For a 220 m/s drone we need the upper surface of the left outer wing, 60 a year. Measured from the nose tip and the centre plane, the root is 500 mm out with its leading edge at 3,100 mm. The tip is 1,655 mm out with its leading edge at 3,639. The trailing edge runs straight at 4,020. Half thickness is 35 mm at the root and 17 mm at the tip, and a matching lower surface joins on the chord plane.

With spars and ribs the two surfaces must give 45 kN·m² of torsional stiffness at half span. The panel lifts 4.9 kN at 9 g. An elevon turns ±20° about a line from 3,810 mm at the root, swept back 6°. It spans 45 to 1,090 mm along that line, and its nose radius falls from 19 to about 10 mm.

Twist sets the thickness. At half span the closed cell from nose to rear spar encloses about 0.0197 m² and is 0.98 m round. Leaving aside the servo's opening in the lower skin, 1.2 mm aluminium all round brings 4A²Gt/s to about 49 kN·m²; 1.0 mm would give 41 and miss the target. So the skin is 1.2 mm 5052, which presses well, painted outside. The wing's trailing edge is only 1.8 mm thick in all, so at both ends of the elevon's bay the skin's last 4 mm are dressed down on the inside after pressing, to 0.8 mm at the rim.

It is one piece from root to tip, with no seam across the airflow. It starts 0.4 mm outboard of the body, so the wing seats on its spar joint and not on its skin.

The elevon's bay is trimmed out with 1.5 mm of clearance at each end. Its front edge lies 11 mm ahead of the hinge line inboard and 7.5 mm outboard. At 20° up, the corner where the elevon's nose meets its flat top swings to about 5 and 2.5 mm ahead of the hinge, so it stays clear while the skin still covers the gap.

CAD program (CadQuery, mm):

```python
"""Left upper skin."""

import math
import cadquery as cq

TRAILING_EDGE = 4020
ROOT_Y = 500
WING_WALL = 1.2
FIN_WALL = 0.8
BOND = 0.1
JOINT_GAP = 0.18  # glue line between the rims of two shells
SKIRT = 20  # a skin's pattern runs on this far under the parting plane
TIP_Y, ROOT_LEAD, SWEEP, ROOT_GAP = 1655, 3100, 25, 0.4
ROOT_FOIL = (0.085, 0.11, 0.1)
TIP_FOIL = (0.125, 0.11, 0.1)
BLUNT = FIN_WALL + BOND
HINGE_X = 3810
HINGE_SWEEP = 6
ELEVON_RUN = (45, 1090)
COVE = (11, 7.5)  # the wing's skin ends this far ahead of the hinge
HINGE_GAP = 1.5
FIN_TRAIL = 4120


def tan(degrees):
    return math.tan(math.radians(degrees))


def steps(start, end, count):
    return [start + (end - start) * k / count for k in range(count + 1)]


def aerofoil(lead, trail, shape, a):
    """x and half thickness of a symmetric section."""
    root = (a + 1) / 2
    u, chord = root ** 2, trail - lead
    return lead + chord * u, chord * root * (1 - u) * (shape[0] * (1 - u) ** 2 + 2 * shape[1] * u * (1 - u) + shape[2] * u ** 2) + BLUNT * u


def wing_point(y, a):
    root = aerofoil(ROOT_LEAD, TRAILING_EDGE, ROOT_FOIL, a)
    tip = aerofoil(ROOT_LEAD + (TIP_Y - ROOT_Y) * tan(SWEEP), TRAILING_EDGE, TIP_FOIL, a)
    x, z = (p + (q - p) * (y - ROOT_Y) / (TIP_Y - ROOT_Y) for p, q in zip(root, tip))
    return cq.Vector(x, y, z)


def normal(y, a):
    p = wing_point(y, a)
    u = wing_point(y + 1e-4, a) - p
    v = wing_point(y, a + 1e-6) - p
    return v.cross(u).normalized()


def under(y, a, depth):
    """x and z of the point of station y that lies so deep under the surface."""
    t = y
    for _ in range(6):
        p = wing_point(t, a) - normal(t, a) * depth
        t += y - p.y
    return [p.x, p.z]


def section(y, depth=0, skirt=0, count=28):
    """The outline at station y of the left wing; a skirt carries it on past the parting plane."""
    points = [under(y, a, depth) for a in steps(-1, 1, count)]
    corners = []
    for end, way in ((points[-1], 1), (points[0], -1)):
        if abs(end[1]) < 0.05:
            end[1] = -0.05 if skirt else 0
        corner = [end[0] + way * skirt * tan(4), -skirt]
        corners += [corner] if math.dist(corner, end) > 0.01 else []
    return (
        cq.Workplane("XZ", origin=(0, -y, 0))
        .spline([tuple(p) for p in points], parameters=list(range(len(points))))
        .polyline([tuple(p) for p in corners], includeCurrent=True)
        .close()
        .val()
    )


def half(start, end, depth=0, skirt=0):
    """All that lies deeper than depth in the upper half."""
    wires = [section(y, depth, skirt) for y in (start, end)]
    return cq.Workplane(obj=cq.Solid.makeLoft(wires, True))


def parting():
    """The glue line between two half shells."""
    return cq.Workplane("XY").box(2 * FIN_TRAIL, 2 * FIN_TRAIL, JOINT_GAP)


def elevon_bay():
    """What is cut from the wing's skins for the elevon."""
    inboard, outboard = ELEVON_RUN[0] - HINGE_GAP, ELEVON_RUN[1] + HINGE_GAP
    return (
        cq.Workplane("XY")
        .polyline([(-COVE[0], -inboard), (225, -inboard), (115, -outboard), (-COVE[1], -outboard)])
        .close()
        .extrude(60, both=True)
        .edges("|Z")
        .fillet(2.2)
        .rotate((0, 0, 0), (0, 0, 1), HINGE_SWEEP)
        .translate((HINGE_X, -ROOT_Y, 0))
    )


result = (
    half(ROOT_Y + ROOT_GAP, TIP_Y)
    .cut(half(ROOT_Y - SKIRT, TIP_Y + SKIRT, WING_WALL, SKIRT))
    .cut(parting())
    .cut(elevon_bay())
)
```
